A harrow slides in a round post with an open key slot, and soil must not get in there. Heights are from the post's lower end.

- Post: 38 outside, slot 8.1 wide from 4.5 to 126.5 up. Screw heads above it hang down to 127.
- A 22 mm motor stands 32 from the post's axis, a quarter turn from the slot, from 75 up.
- A wiper ring, 38 x 0.5 with a 33.6 bore, must be held against the post's lower end. A 33.85 piston passes through it.
- A sensor, M5 x 0.5 and 26 long, looks at the key through the slot, 119.5 up, its face 19 from the axis. It has two nuts, 8 across flats and 2.5 thick.
- Two leads, 3.2 and 2.4, need holding on the slot's side.
- Comes off downward for service. Rain and soil; 60 a year.

Sleeve, sensor mount, cable clip and clamp in one piece suit printing, so this is PA12 from the powder bed, painted.

The motor's flank is 21 mm from the post's axis. A bore of 38.3 and an outside of 40.8 keep 0.6 mm off it, with a wall of 1.25. The sleeve is 126.5 long: it covers the slot to its end and stays 0.5 under the screw heads.

Below, a 1.2 mm lip traps the wiper in a 0.5 mm pocket. Its mouth of 35 lets the piston through, so only the wiper touches it.

A 13 mm boss carries the sensor. The inner nut drops into a trap that is open at the top, since no spanner gets in there. Left square, the trap's two lower corners would leave only 0.16 mm of the boss, which would not print soundly. Both have a bevel of 1.5 mm: that leaves 1 mm, and the nut, which stands on a corner, does not reach there. The clip, 5.8 wide inside, takes both leads, 5.6 together. A slit 26 long and one tapping screw through a lug clamp the top to the post.

The part in FreeCAD (millimetres):

```python
"""Post shroud. The post's lower end lies on z = 0."""

import FreeCAD as App
import Part
from FreeCAD import Vector

CLIP_W = 10
SLIDE_Z = 365
LIMIT_D = 5
CRADLE_DROP = 36
POST_END = 195
POST_SPIGOT = 2
POST_WEB = 3  # under the lift's bearing; the piston stops on it at the top
TILLER_RANGE = (-40, 60)  # the harrow's travel, down and up
PISTON_TOP = SLIDE_Z - CRADLE_DROP + POST_SPIGOT - POST_WEB - TILLER_RANGE[1]
GUIDE_DROP = 17.5
SHROUD_BORE, SHROUD_D, SHROUD_L, SHROUD_LIP, SHROUD_MOUTH = 38.3, 40.8, 126.5, 1.2, 35  # shuts the post's slot and holds the wiper
SHROUD_SLIT, SHROUD_LUG, SHROUD_BOSS = (1.5, 26), (13, 9, 10), (13, 28)  # its pinch clamp, and the boss of the home sensor
NUT_TRAP, NUT_TRAP_X = (2.8, 8.3, 9.6), 25  # takes the inner one of that sensor's two nuts
NUT_TRAP_BEVEL = 1.5  # at its lower corners, to keep 1 mm of the boss there
SHROUD_CLIP, SHROUD_CLIP_AT = 5.8, (25.5, 87)  # holds the leads of lift motor and sensor
WIPER_T = 0.5

X, Y = Vector(1, 0, 0), Vector(0, 1, 0)

GUIDE_Z = PISTON_TOP - GUIDE_DROP
HOME_Z = GUIDE_Z + TILLER_RANGE[1] - POST_END + 4  # the sensor sees the guide key a few mm before the upper stop
SHROUD_SCREW = Vector(-SHROUD_LUG[0] / 2, -(SHROUD_D + SHROUD_LUG[1]) / 2 + 0.5, SHROUD_L - SHROUD_LUG[2] / 2)

bore, r, mouth, low = SHROUD_BORE / 2, SHROUD_D / 2, SHROUD_MOUTH / 2, -WIPER_T - SHROUD_LIP
clip_x, clip_z = SHROUD_CLIP_AT

tube = Part.makeCylinder(r, SHROUD_L - low, Vector(0, 0, low))
lug_y = r + SHROUD_LUG[1] - 0.5
lug = Part.makeBox(SHROUD_LUG[0], lug_y, SHROUD_LUG[2], Vector(-SHROUD_LUG[0] / 2, -lug_y, SHROUD_L - SHROUD_LUG[2]))

boss = Part.makeCylinder(SHROUD_BOSS[0] / 2, SHROUD_BOSS[1], Vector(0, 0, HOME_Z), X)
sensor_hole = Part.makeCylinder(LIMIT_D / 2 + 0.15, SHROUD_BOSS[1], Vector(0, 0, HOME_Z), X)

trap_y, trap_z = NUT_TRAP[1] / 2, HOME_Z - NUT_TRAP[2] / 2
trap_top = trap_z + SHROUD_BOSS[0]
trap = Part.Face(Part.makePolygon([
    Vector(NUT_TRAP_X, y, z)
    for y, z in [
        (-trap_y + NUT_TRAP_BEVEL, trap_z),
        (trap_y - NUT_TRAP_BEVEL, trap_z),
        (trap_y, trap_z + NUT_TRAP_BEVEL),
        (trap_y, trap_top),
        (-trap_y, trap_top),
        (-trap_y, trap_z + NUT_TRAP_BEVEL),
        (-trap_y + NUT_TRAP_BEVEL, trap_z),
    ]
])).extrude(Vector(-NUT_TRAP[0], 0, 0))

clip_r, clip_y = (SHROUD_CLIP + 3.2) / 2, -CLIP_W / 2
a = Vector(0, clip_y, clip_z - clip_r)
b = Vector(clip_x, clip_y, clip_z - clip_r)
c = Vector(clip_x + clip_r, clip_y, clip_z)
d = Vector(clip_x, clip_y, clip_z + clip_r)
e = Vector(0, clip_y, clip_z + clip_r)
clip = Part.Face(Part.Wire([
    Part.LineSegment(a, b).toShape(),
    Part.Arc(b, c, d).toShape(),
    Part.LineSegment(d, e).toShape(),
    Part.LineSegment(e, a).toShape(),
])).extrude(Vector(0, CLIP_W, 0))
clip = clip.cut(Part.makeCylinder(SHROUD_CLIP / 2, CLIP_W, Vector(clip_x, clip_y, clip_z), Y))
clip = clip.cut(Part.makeBox(SHROUD_CLIP, CLIP_W, 2.2, Vector(clip_x, clip_y, clip_z - 1.1)))

shroud = tube.multiFuse([lug, boss, clip]).removeSplitter()
shroud = shroud.cut(sensor_hole).cut(trap)
shroud = shroud.cut(Part.makeCylinder(bore, SHROUD_L + WIPER_T + 1, Vector(0, 0, -WIPER_T)))
shroud = shroud.cut(Part.makeCylinder(mouth, SHROUD_L - low + 2, Vector(0, 0, low - 1)))
shroud = shroud.cut(Part.makeBox(SHROUD_SLIT[0], SHROUD_D, SHROUD_SLIT[1], Vector(-SHROUD_SLIT[0] / 2, -SHROUD_D, SHROUD_L - SHROUD_SLIT[1])))
shroud = shroud.cut(Part.makeCylinder(2.3 / 2, SHROUD_LUG[0], SHROUD_SCREW, X))
shroud = shroud.cut(Part.makeCylinder(3.2 / 2, SHROUD_LUG[0] / 2, SHROUD_SCREW, X))

result = shroud.removeSplitter()
Part.show(result)
```
